Please design the mount for a walker's rocking brake shoe. It sits on the outer face of the rear leg, a tube 25 mm wide and 50 mm high. Datum: the middle of its seat on that face, with "back" along the leg toward the wheel.

- Two M4 screws come from inside the leg, 14 mm ahead of and behind the datum.
- The shoe turns on a 4 mm pin, 24 mm long, square to the leg's length, 12.5 mm out and 4 mm back. It swings 9 degrees.
- Round the pin the shoe is 15 mm high. It is 25 mm high from 17 mm out, and already from 8.5 mm out where it lies more than 6.5 mm ahead of the datum.
- The shoe's arm, 14 mm long and 15 mm high, passes inward through the datum into the leg.
- A return spring, 6 mm across and 18 mm long, pushes on the shoe at 26 mm out, 12 back and 7 up. Its other end rests on this part.
- The tyre begins 22 mm back.

At full squeeze the pin carries 475 N along the leg, and tyre friction adds 190 N along the pin. It gets road spray. 100 a year.

The pin must be held on both sides of the shoe, close to the leg, while the arm passes through the middle. That gives a plate with two ears, milled from 6061-T6 and anodised against spray.

The plate is 38 mm long, 25 high and 8 thick. Its face is the spring's seat, and it gives the M4 screws 8 mm of thread. A 19 x 15.3 mm window passes the arm: 9 degrees of swing moves it 2 mm at the leg's face, and at least 2.5 mm is free on each side.

The slot between the ears is also 15.3 mm, so the shoe, 15 mm high there, is guided and its friction load goes straight into an ear. Each ear is 4.85 mm thick. The pin reaches 4.35 mm into it, and its two seats are 19.65 mm apart from middle to middle. Half of 475 N is 238 N. The tyre's friction, 18 mm behind the pin, tilts the shoe and adds 190 x 18 / 19.65 = 174 N on one ear. Together they press it with 24 MPa, far below the 275 MPa or so at which 6061-T6 yields. The pin's hole is reamed to 3.98 mm for a press fit. An 8 mm scoop in one ear clears the spring. The ears end 16.5 mm out and 5 mm ahead, and taper behind the pin, so that the shoe's higher body swings clear of them. The plate ends 3 mm short of the tyre.

The part in CadQuery (millimetres):

```python
"""Shoe bracket. The origin lies on the leg's axis, 12.5 mm inside the brief's datum; x runs outward, y back toward the wheel, z up."""

import cadquery as cq

SIDES = (1, -1)
TUBE_W = 25
SHOE_L = 38
SHOE_H = 25
SHOE_W = 48
SHOE_SPRING_AT = (38.5, 12, 7)
SHOE_PIVOT, EAR_FRONT, EAR_REACH, EAR_TAPER = (25, 4), -5, 4, 6  # the pin's place, out from the leg's axis and back; then the ears' front edge, their reach past the pin and their taper
BRACKET_T = 8
BRACKET_SCREW = 4
BRACKET_SCREW_Y = 14
ARM_L = 14
ARM_H = 15
BRACKET_X, EAR_X = TUBE_W / 2 + BRACKET_T, SHOE_PIVOT[0] + EAR_REACH
SMALL_PIN = 4
SHOE_SPRING_OUTER = 6  # returns the shoe
ARM_SLOT = (ARM_L + 5, ARM_H + 0.3, 1.6)

half, tip = SHOE_L / 2, SHOE_PIVOT[1] + 2

part = (
    cq.Workplane("XY")
    .polyline([(TUBE_W / 2, -half), (BRACKET_X, -half), (BRACKET_X, EAR_FRONT), (EAR_X, EAR_FRONT), (EAR_X, tip),
               (EAR_X - EAR_TAPER, half), (TUBE_W / 2, half)])
    .close()
    .extrude(SHOE_H / 2, both=True)
    .edges(cq.selectors.NearestToPointSelector((EAR_X, EAR_FRONT, 0))).fillet(3)
    .edges(cq.selectors.NearestToPointSelector((EAR_X, tip, 0))).fillet(4)
)

ear_gap = (
    cq.Workplane("XY", origin=(BRACKET_X, 0, 0))
    .box(SHOE_W, 2 * SHOE_L, ARM_SLOT[1], centered=(False, True, True))
)
arm_slot = (
    cq.Workplane("YZ")
    .rect(ARM_SLOT[0], ARM_SLOT[1])
    .extrude(BRACKET_X)
    .edges("|X").fillet(ARM_SLOT[2])
)
part = part.cut(ear_gap).cut(arm_slot)

# screws, pin and the shoe spring's way in
result = (
    part
    .copyWorkplane(cq.Workplane("YZ", origin=(BRACKET_X, 0, 0)))
    .pushPoints([(i * BRACKET_SCREW_Y, 0) for i in SIDES])
    .hole(BRACKET_SCREW, BRACKET_T)
    .copyWorkplane(cq.Workplane("XY", origin=(0, 0, SHOE_H / 2)))
    .pushPoints([SHOE_PIVOT])
    .hole(SMALL_PIN - 0.02, SHOE_H)
    .copyWorkplane(cq.Workplane("YZ", origin=(EAR_X, 0, 0)))
    .pushPoints([SHOE_SPRING_AT[1:]])
    .hole(SHOE_SPRING_OUTER + 2, EAR_X - BRACKET_X)
)
```
